Design the 600 V winding of a control transformer: 50 Hz, 0.46 A, 20,000 a year.

It goes on a plastic tube 59.9 x 34.35 mm, in a space 44.8 mm high between flanges. The core's centre leg has 1,730 mm² of iron; keep its peak flux under 1.5 T. On the long sides the build may not pass 8.6 mm, since a second winding follows. That winding stops 2.5 mm from the flanges, over 0.3 mm of tape, and the surface path between the two must be at least 8.9 mm. Two sleeved leads, 2 mm across and 50 mm long, rise at one short end, 17 mm either side of the centre line, through slots in the upper flange. The slots are 3.4 mm wide and run outward from 31.5 mm off the tube's middle. Tape grips the leads 1.5 mm below the flange; beyond the grip the start's lead needs 35 mm free and the finish's 31 mm. The short ends are outside the core and have more room.

With 1,110 turns the flux is 600 / (4.44 x 50 x 1,110 x 0.00173) = 1.41 T. Enamelled copper is wound in layers on the tube, between margins of 6.5 mm; with the tape and the next winding's margin that makes 9.3 mm of surface path.

The remaining height is 31.8 mm. Wire of 0.4 mm, 0.44 over its enamel, lies 70 to a layer, so 16 layers hold the turns. Within each four, a layer beds in the grooves of the one below and adds only 0.9 of a wire. With film on every fourth layer and 10% for bowing the 16 layers build 7.3 mm. Wire of 0.45 mm would need 18 layers and about 9.1 mm, too much. The current density is 0.46 / 0.126 = 3.7 A/mm².

Both short ends are drawn 2 mm thicker, because the turns cross the leads at one of them. The other has no leads and will come out up to 2 mm thinner than drawn. Each lead has its own round bed, 2 mm across, running down from the upper margin.

The part in build123d (millimetres):

```python
"""Primary winding."""

from build123d import *

UNIT = 25.4 * 5 / 8
STACK = 57
BOBBIN_H = 47.2
BOBBIN_WALL = 1.1
CHEEK_T = 1.2
STACK_PLAY, TONGUE_PLAY = 0.7, 0.4
LEAD_Y, LEAD_SLOT, CORE_LAND = 17, 3.4, 3
PRIMARY_OD = 0.44
PRIMARY_LAYERS = 16
FILM_T = 0.025
PACK, NEST = 4, 0.9  # polyester film covers each pack of layers, in which they bed in each other's grooves
PRIMARY_MARGIN = 6.5
BOW, LEAD_BULGE = 1.1, 2
PACK_WIRES = 1 + (PACK - 1) * NEST
PRIMARY_SIDE = BOW * PRIMARY_LAYERS / PACK * (PACK_WIRES * PRIMARY_OD + FILM_T)


def grown(outline, end, side):
    length, width, radius = outline
    return length + 2 * end, width + 2 * side, radius + end


BORE = (STACK + STACK_PLAY, 2 * UNIT + TONGUE_PLAY)
TUBE = grown((*BORE, 0), BOBBIN_WALL, BOBBIN_WALL)
PRIMARY = grown(TUBE, PRIMARY_SIDE + LEAD_BULGE, PRIMARY_SIDE)
WINDING_H = BOBBIN_H - 2 * CHEEK_T
BAYS = 4
H1, H2 = 1, BAYS
LEAD_L = 50
SLEEVE_D = LEAD_BULGE
ANCHOR_DOWN = 1.5
PRIMARY_LEADS = {
    "H1": (H1, -STACK / 2 - CORE_LAND - LEAD_SLOT / 2, LEAD_Y, 35),  # start, on a pad over the first pack, clear of the core
    "H2": (H2, LEAD_BULGE - PRIMARY[0] / 2, -LEAD_Y, 31)}  # finish, under the barrier


def coil_layer(inside, outside, margin=0):
    with BuildPart() as layer:
        with BuildSketch(Plane.XY.offset(margin)):
            RectangleRounded(*outside)
            RectangleRounded(*inside, mode=Mode.SUBTRACT)
        extrude(amount=WINDING_H - 2 * margin)
    return layer.part


def lead_beds(leads, top=WINDING_H):
    """The room that the sleeved leads take from their splices up to the flange; turns and tape are wound tight over them."""
    with BuildPart() as beds:
        for _, x, y, free in leads.values():
            with BuildSketch(Plane.XY.offset(top)), Locations((x, y)):
                Circle(SLEEVE_D / 2)
            extrude(amount=free - LEAD_L - ANCHOR_DOWN)
    return beds.part


with BuildPart() as primary:
    add(coil_layer(TUBE, PRIMARY, PRIMARY_MARGIN))
    add(lead_beds(PRIMARY_LEADS), mode=Mode.SUBTRACT)

result = primary.part
```
